Under a robot's wrist, a round cable room 76 mm across needs a lid that a fitter can remove to reach the harness. The housing round it is 108 mm across, with a flat face and four M4 threads on a 90 mm circle, and a 1 mm rubber gasket lies between. The lid carries no load beyond the gasket's pressure, but it rides at the end of a two-metre arm and meets splashed coolant; 400 are needed a year.

Weight at the end of the arm counts, and the load is next to nothing. A disc of 1.5 mm aluminium weighs about 35 g, where steel would weigh 100 g. 5052 stands up well to coolant, and powder coating covers it.

The disc is 104 mm across, so its edge stays 2 mm inside the housing's rim and cannot catch. That leaves a ring 14 mm wide outside the cable room for the gasket, with the four 4.5 mm screw holes in its middle.

The laser cuts outline and holes in one go, and tumbling takes off the sharp edges that a fitter would handle. It stays flat, and four screws hold so small a disc, but they can't seal it on 1 mm solid rubber. To squeeze that by 0.15 mm all round takes at least 0.5 MPa, or 2 kN over the ring, and would bow the disc about 0.7 mm between screws 64 mm apart; so such a gasket is hardly pressed there, and coolant can seep in. The gasket's designer is therefore asked for closed-cell NBR sponge of the same outline, 1.5 mm thick and squeezed to 1 mm, and the lid is drawn to sit on that. That takes about 0.05 MPa, or 200 N, and the disc then bows under 0.1 mm, well within the 0.5 mm squeeze. The fitter turns the screws down only until the gap is 1 mm, and thread locker keeps them there, since the sponge loads each with just 50 N.

The model, in FreeCAD:

```python
"""Wrist cover, drawn about its own middle with its gasket face at z = 0; on the robot that face looks up, and +z points down."""

import math
import FreeCAD as App
import Part
from FreeCAD import Vector

CLEAR = {3: 3.4, 4: 4.5, 5: 5.5, 6: 6.6, 8: 9, 10: 11, 12: 13.5}
THIN = 1.52  # sheet; 16 gauge in steel only, so order aluminium by its thickness


def polar(r, angle):
    return r * math.cos(math.radians(angle)), r * math.sin(math.radians(angle))


def circle_of(d, count, start=0.0):
    return [polar(d / 2, start + 360 * k / count) for k in range(count)]


blank = Part.makeCylinder(52, THIN)
screw_holes = [Part.makeCylinder(CLEAR[4] / 2, THIN + 2, Vector(u, v, -1)) for u, v in circle_of(90, 4, 45)]

result = blank.cut(screw_holes)
Part.show(result)
```
